Between a robot's wrist flange and its gripper plate goes a distance piece, so that the plate's long side can swing past the wrist.

- Both faces follow ISO 9409-1-40-4-M6: a 25 mm centring recess, four M6 screws on a 40 mm circle, and one 6 mm dowel at 20 mm from the axis.
- The recess is 6 mm deep in the flange and 5 mm deep in the plate.
- The dowels stand out 9.5 mm from the flange and 8 mm from the plate, on one line.
- The screws enter from the plate's side and end in the flange.
- The two faces are to be 30 mm apart.
- Load: up to 41 N m of bending at the peak. All mass here counts against a 10 kg payload.
- 1,000 a year, indoors, dry.

Mass at the flange is taken from the payload, so the piece is aluminium 6061-T6 and weighs about 0.2 kg. It is round, so it is turned from bar, then drilled and reamed.

A centring spigot stands on each face, 24.97 mm across and 4 mm high. That is short of both recesses, so the flat faces meet first. The body is 56 mm across, which leaves 4.7 mm of metal outside the screw holes.

The four holes are plain, 6.6 mm, so the same screws clamp plate, adapter and flange together. Threads in the aluminium would wear with each tool change. In bending, the screws share 41 / 0.0283 = 1.45 kN between two, which is little for M6.

One 6 mm hole is reamed right through and takes both dowels. Together they fill 17.5 mm of its 30 mm, so they never touch, and a single hole keeps both faces in line.

CAD program (build123d, mm):

```python
"""Tool adapter."""

import math
from collections import namedtuple
from itertools import accumulate
from types import SimpleNamespace as Sizes
from build123d import *

Mesh = namedtuple("Mesh", "module pinion wheel")  # a pair of gears
Teeth = namedtuple("Teeth", "module count shift start end")
Round = namedtuple("Round", "outside inside teeth", defaults=((), None))  # steps of (diameter, length) from z = 0 up
Ring = namedtuple("Ring", "bore outside width")  # a bearing, seal or shim
Cut = namedtuple("Cut", "name how axis top floor d spots cored", defaults=(0,))  # machined from level top to level floor


def polar(radius, angle, about=(0, 0)):
    return about[0] + radius * math.cos(math.radians(angle)), about[1] + radius * math.sin(math.radians(angle))


def bolt_circle(diameter, count, first=0, about=(0, 0)):
    return [polar(diameter / 2, first + 360 * k / count, about) for k in range(count)]


def normals(circles):
    """The way that each straight of an outline looks, in degrees."""
    return [math.degrees(math.atan2(b[1] - a[1], b[0] - a[0]) - math.acos((a[2] - b[2]) / math.dist(a[:2], b[:2]))) for a, b in zip(circles, circles[1:] + circles[:1])]


def tip(module, count, shift):
    return module * (count + 2 + 2 * shift)


def tight(d, strain):
    return round(d * (1 + strain), 3)


def wheel(mesh, width, bore, boss=(), recess=()):
    outside = [(tip(mesh.module, mesh.wheel, -SHIFT), width), *boss]
    seat = sum(length for _, length in outside) - sum(length for _, length in recess)
    return Round(outside, [*recess, (bore, seat)], Teeth(mesh.module, mesh.wheel, -SHIFT, 0, width))


def geared_shaft(module, count, width, below=(), above=(), inside=()):
    start = sum(length for _, length in below)
    return Round([*below, (tip(module, count, SHIFT), width), *above], inside, Teeth(module, count, SHIFT, start, start + width))


FOREARM = 600
LEAD_IN = 0.5
BACK_CHAMFER = Sizes(length=1, angle=30)  # leads an O-ring into the far end of a bore
SHIFT = 0.3
PRESSURE_ANGLE = 25
BACKLASH = 0.04  # of a mesh; axis 1 loses 2 arcmin when it reverses, so a point repeats within 0.05 mm only when it is neared the same way
SNUG, SHRUNK = 0.025, 0.09  # interference of small shafts and of output wheels
WHEEL_FIT, SHANK_FIT = 0.002, 0.0015  # of the other wheels and of the motors' pinions, as a share of the seat
ALLOY_FIT = 0.05  # a taper bearing's seat in aluminium is so much under size: it grips up to 85 C
GASKET_T, FOAM_T, OIL_GASKET_T, NITRILE_T = 2, 3, 0.4, 0.5  # gaskets as fitted and as cut; they are drawn as cut
PITCH = {3: 0.5, 4: 0.7, 5: 0.8, 6: 1, 8: 1.25, 10: 1.5, 12: 1.75, 16: 2, 55: 1.5}
CLEAR = {3: 3.4, 4: 4.5, 5: 5.5, 6: 6.6, 8: 9, 10: 11, 16: 18}
BEARINGS = {"32922": Ring(110, 150, 25), "32919": Ring(95, 130, 23), "32912": Ring(60, 85, 17), "30203": Ring(17, 40, 13.25),
            "30202": Ring(15, 35, 11.75), "3806": Ring(30, 42, 10), "3200": Ring(10, 30, 14),
            "6905": Ring(25, 42, 9), "6904": Ring(20, 37, 9), "6901": Ring(12, 24, 6), "6806": Ring(30, 42, 7),
            "608": Ring(8, 22, 7), "688": Ring(8, 16, 5)}
NEEDLE_BEARING_OD = 14  # outside diameter, once pressed in
NEEDLE_BEARING_L = 10  # width
SEALS = {110: Ring(110, 130, 10), 105: Ring(105, 120, 7), 72: Ring(72, 85, 8), 70: Ring(70, 90, 10), 60: Ring(60, 75, 8), 20: Ring(20, 35, 7)}
SPACERS = {"Gasket stop 4": Ring(4.3, 7, GASKET_T), "Gasket stop 6": Ring(6.4, 10, GASKET_T), "Cover sleeve": Ring(6.2, 8, 5),
           "Tilt shaft spacer": Ring(20.1, 25, 0.5), "Turn shaft spacer": Ring(8.1, 10, 2), "Bevel wheel shim": Ring(8.1, 14, 0.5), "Bevel pinion shim": Ring(8.1, 10, 0.5),
           "Turn bearing spacer": Ring(14, 15.9, 25),  # between the outer rings of the turn shaft's two front bearings
           "Main pinion sleeve": Ring(21.1, 25, 38.5), "Elbow pinion sleeve": Ring(16.1, 20, 26.5)}  # these two back a bearing's cone from the pinion's teeth
DOWEL_D = 6
BIG_MOTOR = Sizes(side=110, length=280, flange=10, cap=70, circle=116, screw=8, pilot=85, o_ring=79.5, shaft=24, reach=22, socket=12, grams=10500)
ELBOW_MOTOR = Sizes(side=86, length=195, flange=8, cap=50, circle=96, screw=6, pilot=80, o_ring=74.5, shaft=19, reach=19, socket=10, grams=4800)
ROLL_MOTOR = Sizes(side=60, length=145, flange=6, cap=40, circle=68, screw=5, pilot=46, o_ring=41, shaft=14, reach=14, socket=8, grams=1800)
SHANK_L = 16
MAIN = Sizes(name="Main", meshes=(Mesh(2.5, 14, 76), Mesh(1.5, 16, 68), Mesh(1.25, 16, 76)), bearing="32922", small="30203", journal=13, under=0,
             lip=16, seal=19, lid=59, wheels=(61, 99, 121), floor=132, motor_face=158, motor=BIG_MOTOR, bore=45, circle=84, pins=92, screw=10, grip=22, thread=21)
ELBOW = Sizes(name="Elbow", meshes=(Mesh(2, 14, 78), Mesh(1.25, 15, 63), Mesh(1, 16, 74)), bearing="32919", small="30202", journal=11, under=ALLOY_FIT / 2,
              lip=15, seal=17, lid=51, wheels=(53, 79, 96), floor=105, motor_face=127, motor=ELBOW_MOTOR, bore=38, circle=53, pins=76, screw=8, grip=14, thread=18)
MAIN.cups, ELBOW.cups = (35, 149), (47, 83)
ELBOW.boss, ELBOW.nut, ELBOW.wall = 79, 100, 113
CARRIER_D, CARRIER_FIT = 134, 0.1  # the seal carrier's seat in the elbow lid, and its interference
ROUNDS = {
    "Main hub": Round([(110, 60), (120, 4), (90 + SHRUNK, 34), (70, 34), (60, 26)], [(MAIN.bore, MAIN.motor_face)]),
    "Main output wheel": wheel(MAIN.meshes[0], 36, 90, recess=[(122, 3)]),
    "Main output pinion": geared_shaft(*MAIN.meshes[0][:2], 38, [(17, 13.5), (24, 1.5)], [(tight(27, WHEEL_FIT), 21), (24, 12), (17, 13)]),
    "Main middle wheel": wheel(MAIN.meshes[1], 20, 27),
    "Main middle pinion": geared_shaft(*MAIN.meshes[1][:2], 23, [(17, 14), (21, 38)], [(tight(20, WHEEL_FIT), 10.5), (17, 13.5)]),
    "Main first wheel": wheel(MAIN.meshes[2], 9, 20, boss=[(26, 2)]),
    "Main motor pinion": geared_shaft(*MAIN.meshes[2][:2], 12, above=[(16, 4), (tight(BIG_MOTOR.socket, SHANK_FIT), SHANK_L)]),
    "Elbow hub": Round([(95, 18), (105, 6), (95, 29), (75 + SHRUNK, 25), (60, 20), (55, 13)], [(ELBOW.bore, 81), (44, 30)]),
    "Elbow output wheel": wheel(ELBOW.meshes[0], 24, 75),
    "Elbow output pinion": geared_shaft(*ELBOW.meshes[0][:2], 26, [(15, 11.5), (20.5, 1.5)], [(tight(21, WHEEL_FIT), 16), (20, 10), (15, 11)]),
    "Elbow middle wheel": wheel(ELBOW.meshes[1], 15, 21),
    "Elbow middle pinion": geared_shaft(*ELBOW.meshes[1][:2], 18, [(15, 12), (16, 26)], [(tight(16, WHEEL_FIT), 8.5), (15, 11.5)]),
    "Elbow first wheel": wheel(ELBOW.meshes[2], 7, 16, boss=[(22, 2)]),
    "Elbow motor pinion": geared_shaft(*ELBOW.meshes[2][:2], 10, above=[(13, 3), (tight(ELBOW_MOTOR.socket, SHANK_FIT), SHANK_L)]),
    "Elbow nut": Round([(72, 11)], [(55, 11)]),  # M55 x 1.5, locked and sealed with compound; a seal runs on its outside
    "Seal carrier": Round([(CARRIER_D + CARRIER_FIT, 13)], [(98, 2), SEALS[105][1:], (128, 4)]),  # relieved behind the seal, round the bearing's cage
}
COVER_W, COVER_Z, COVER_DEPTH, COVER_WALL, COVER_FLANGE, GASKET_T = 300, (10, 188), 98, 5, 8, 2
RING_D = 284
RING_T = 5
ROUNDS["Seal ring"] = Round([(184, 9), (RING_D, RING_T), (139.95, 3)], [(113, 3), (SEALS[110].outside, 14)])
ROLL = (Mesh(1, 13, 123), Mesh(1, 12, 72))
ROUNDS.update({
    "Roll wheel": wheel(ROLL[0], 14, 54),
    "Roll pinion": geared_shaft(*ROLL[0][:2], 19, [(8, 6), (tight(10, WHEEL_FIT), 11)], [(10.5, 2), (8, 6)]),
    "Roll first wheel": wheel(ROLL[1], 8, 10),
    "Roll motor pinion": geared_shaft(*ROLL[1][:2], 10, above=[(9.8, 4), (tight(ROLL_MOTOR.socket, SHANK_FIT), SHANK_L)]),
})
BELT_X = (-104, -118)
WRIST_PINION, WRIST_IDLER, WRIST_WHEEL = 15, 36, 72  # module 1
IDLER_X = -(WRIST_WHEEL + WRIST_IDLER) / 2
BEVEL_X = IDLER_X - (WRIST_IDLER + WRIST_PINION) / 2
CROSS_FACE = 28
TOOL_SCREWS, TOOL_DOWEL = bolt_circle(40, 4, 45), [(20, 0)]  # ISO 9409-1-40-4-M6
CROSS_Y = 23
PINION_X = FOREARM + BEVEL_X  # the apex of the first bevel pairs, on the upper arm
SHAFT_SPANS = (BELT_X[0] - 6, PINION_X - 34.5), (BELT_X[1] - 14, PINION_X - 19)
PAIR_SEAT = 2 * BEARINGS["688"].width + SPACERS["Turn bearing spacer"].width  # in the tilt shaft, for the pair of bearings that carries the overhung turn pinion
ROUNDS.update({
    "Wrist pinion": geared_shaft(1, WRIST_PINION, 10, [(8 + SNUG, 15.2), (10, 13.8), (12.5, 2)]),
    "Wrist idler": wheel(Mesh(1, WRIST_PINION, WRIST_IDLER), NEEDLE_BEARING_L, NEEDLE_BEARING_OD - SNUG),
    "Tilt wheel": geared_shaft(1, WRIST_WHEEL, 9, [(30, 18), (33, 3)]),
    "Cross wheel": geared_shaft(1, WRIST_WHEEL, 9, [(9.98, CROSS_FACE - CROSS_Y), (30, 15), (33, 3)]),
    "Tilt sleeve": Round([(35, 6)], [(30 - SNUG, 6)]),
    "Cross sleeve": Round([(33, 1), (35, 4)], [(30 - SNUG, 5)]),
    "Tool flange": Round([(10, 7.5), (12, 4.5), (tight(14, WHEEL_FIT), 44), (25, 23), (30, 4), (50, 11)], [(0, 88), (25, 6)]),  # ISO 9409-1-40-4-M6
    "Tilt shaft": Round([(20, SHAFT_SPANS[0][1] - SHAFT_SPANS[0][0])], [(16, 5), (14, 5), (12, SHAFT_SPANS[0][1] - SHAFT_SPANS[0][0] - 15 - PAIR_SEAT), (14, 5), (16, PAIR_SEAT)]),
    "Turn shaft": Round([(8, SHAFT_SPANS[1][1] - SHAFT_SPANS[1][0])]),
})
ADAPTER_H, SPIGOT = 30, (24.97, 4)  # ISO 9409-1-40-4-M6 on both faces
GRIPPER_DOWEL = [(-u, v) for u, v in TOOL_DOWEL]
ROUNDS["Tool adapter"] = Round([SPIGOT, (56, ADAPTER_H), SPIGOT])
ADAPTER_CUTS = [Cut("tool screws", "drill", "Z", SPIGOT[1], SPIGOT[1] + ADAPTER_H, CLEAR[6], TOOL_SCREWS),
                Cut("dowel hole", "ream", "Z", SPIGOT[1], SPIGOT[1] + ADAPTER_H + 1, DOWEL_D, GRIPPER_DOWEL)]


def point(axis, spot, level):
    u, v = spot[:2]
    return Vector({"X": (level, u, v), "Y": (u, level, v), "Z": (u, v, level)}[axis])


def on(axis, spot, level, way=1, turn=0):
    """A place whose z runs along the axis (way: 1 or -1) and whose x points toward turn."""
    return Plane(point(axis, spot, level), point(axis, polar(1, turn), 0), point(axis, (0, 0), way)).location


def tangents(circles, grow=0):
    """For each circle of an outline: where its arc begins, its middle, and where it ends."""
    circles = [(u, v, r + grow) for u, v, r in circles]
    ways, arcs = normals(circles), []
    for c, start, end in zip(circles, ways[-1:] + ways, ways):
        sweep = (end - start) % 360 if c[2] > 0 else -((start - end) % 360)
        arcs.append([polar(c[2], start + sweep * part, c) for part in (0, 0.5, 1)])
    return arcs


def outline(circles, axis="Z", level=0, grow=0):
    if len(circles) == 1:
        return Face(Wire.make_circle(circles[0][2] + grow, Plane(on(axis, circles[0], level))))
    arcs = [[point(axis, p, level) for p in arc] for arc in tangents(circles, grow)]
    return Face(Wire([edge for a, b in zip(arcs, arcs[1:] + arcs[:1]) for edge in (Edge.make_three_point_arc(*a), Edge.make_line(a[2], b[0]))]))


def corners(points):
    """Each corner of a polygon as [point], or as [start, middle, end] where it has a radius as its third number."""
    out = []
    for before, p, after in zip(points[-1:] + points, points, points[1:] + points[:1]):
        here = Vector(p[:2])
        if len(p) == 2:
            out.append([here])
            continue
        a, b = (Vector(before[:2]) - here).normalized(), (Vector(after[:2]) - here).normalized()
        half = math.acos(a.dot(b)) / 2
        out.append([here + a * p[2] / math.tan(half), here + (a + b).normalized() * (p[2] / math.sin(half) - p[2]), here + b * p[2] / math.tan(half)])
    return out


def figure(points, plane=Plane.XY):
    bends, edges = corners(list(points)), []
    for a, b in zip(bends, bends[1:] + bends[:1]):
        edges += [Edge.make_three_point_arc(*a)] if len(a) == 3 else []
        edges += [Edge.make_line(a[-1], b[0])] if (a[-1] - b[0]).length > 1e-6 else []
    return plane * Face(Wire(edges))


def half_section(points, place=Location()):
    """A face through (radius, level), to be revolved about the z of its place."""
    return place * figure(points, Plane.XZ)


def spun(points, place=Location()):
    return Solid.revolve(half_section(points), 360, Axis.Z).moved(place)


def stepped(steps, inside=False, start=0, lead=LEAD_IN):
    """The (radius, level) line of turned steps, with a lead-in on each proud corner."""
    line, way = [], -1 if inside else 1
    radii, levels = [d / 2 for d, _ in steps], list(accumulate((length for _, length in steps), initial=start))
    for k, r in enumerate(radii):
        low, high = (min(lead, 0.4 * way * (r - radii[n])) if 0 <= n < len(radii) else lead for n in (k - 1, k + 1))
        line += [(r - way * low, levels[k]), (r, levels[k] + low)] if low > 0 and r else [(r, levels[k])]
        line += [(r, levels[k + 1] - high), (r - way * high, levels[k + 1])] if high > 0 and r else [(r, levels[k + 1])]
    return line


def tooth_angle(module, count, shift, radius, pressure=PRESSURE_ANGLE, play=BACKLASH):
    """Half the angle that an involute tooth fills at that radius."""
    pitch, alpha = module * count / 2, math.radians(pressure)
    there = math.acos(min(pitch * math.cos(alpha) / radius, 1))
    return math.degrees((math.pi / 2 + 2 * shift * math.tan(alpha) - play / 2 / module) / count + math.tan(alpha) - alpha - math.tan(there) + there)


def tooth_gaps(teeth):
    """The ring that a hob takes from the blank."""
    module, count, shift = teeth[:3]
    root, top = module * (count / 2 - 1.25 + shift), tip(module, count, shift) / 2 + 0.05 * module
    base = module * count / 2 * math.cos(math.radians(PRESSURE_ANGLE))
    radii = [root, base, (base + top) / 2, top] if base > root + 0.05 else [root, (root + top) / 2, top]
    flanks = [[polar(r, 360 * k / count + way * tooth_angle(module, count, shift, r)) for r in radii] for k in range(count) for way in (-1, 1)]
    edges = []
    for k, (flank, after) in enumerate(zip(flanks, flanks[1:] + flanks[:1])):
        rising = [Edge.make_line(*flank[:2])] * (len(radii) > 3) + [Edge.make_three_point_arc(*flank[-3:])]
        edges += rising[::-1] + [Edge.make_line(flank[0], after[0])] if k % 2 else rising + [Edge.make_line(flank[-1], after[-1])]
    return Pos(0, 0, teeth.start) * Face(Wire.make_circle(top + module), [Wire(edges)])


def drilled_depth(cut):
    """Diameter and depth of the hole under a tap or reamer."""
    depth = abs(cut.top - cut.floor)
    return (round(cut.d - 0.2, 1), depth + 1) if cut.how == "ream" else (cut.d - PITCH[cut.d], depth + 2.5 * PITCH[cut.d])


def removed(cut):
    """What a machining feature takes away."""
    way, depth, r = math.copysign(1, cut.top - cut.floor), abs(cut.top - cut.floor), cut.d / 2
    if cut.how in ("face", "pocket", "track"):
        return [Solid.extrude(outline(area, cut.axis, cut.floor), point(cut.axis, (0, 0), way * (depth + 0.5)))
                for area in (cut.spots if cut.how == "face" else [cut.spots])]
    if cut.how == "notch":
        return removed(cut._replace(how="pocket", spots=[(*spot, r) for spot in cut.spots]))
    if cut.how in ("tap", "ream"):
        core, bottom = drilled_depth(cut)
        shape = [(0, 0.2), (r, 0.2), (r, -depth), (core / 2, -depth), (core / 2, -bottom), (0, -bottom - 0.18 * core)]
    elif cut.how in ("seat", "ground"):  # a bearing seat that is too wide for the boring head is jig ground
        shape = [(0, 0.2), (r + LEAD_IN + 0.2, 0.2), (r, -LEAD_IN), (r, -depth), (0, -depth)]
    elif cut.how == "back chamfer":
        flare = math.tan(math.radians(BACK_CHAMFER.angle))
        shape = [(0, 0.2), (r - 0.2 * flare, 0.2), (r + (depth + 0.2) * flare, -depth - 0.2), (0, -depth - 0.2)]
    elif cut.how == "blind":
        shape = [(0, 0.5), (r, 0.5), *((u, -depth - 0.5 - 0.3 * cut.d) for u in (r, 0))]
    elif cut.how == "round":
        shape = [(r - depth, 1), (r + 1, 1), (r + 1, -depth), (r, -depth), (r, 0, depth), (r - depth, 0)]
    elif cut.how == "spigot":
        shape = [(r, 0), (r + 20, 0), (r + 20, -depth), (r, -depth)]
    else:
        shape = [(0, 0.2), (r, 0.2), (r, -depth), (0, -depth)]
    return [spun(shape, on(cut.axis, spot, cut.top, way)) for spot in cut.spots]


def machine(cuts):
    """Cuts the listed features from the part that is being built."""
    for cut in cuts:
        add(removed(cut), mode=Mode.SUBTRACT)


name = "Tool adapter"
cuts = ADAPTER_CUTS

size = ROUNDS[name]
outside = stepped(size.outside)
inside = stepped(size.inside or [(0, outside[-1][1])], inside=True)
with BuildPart() as piece:
    revolve(half_section(outside + inside[::-1]))
    if size.teeth:
        extrude(tooth_gaps(size.teeth), amount=size.teeth.end - size.teeth.start, dir=(0, 0, 1), mode=Mode.SUBTRACT)
    machine(cuts)

result = piece.part
```
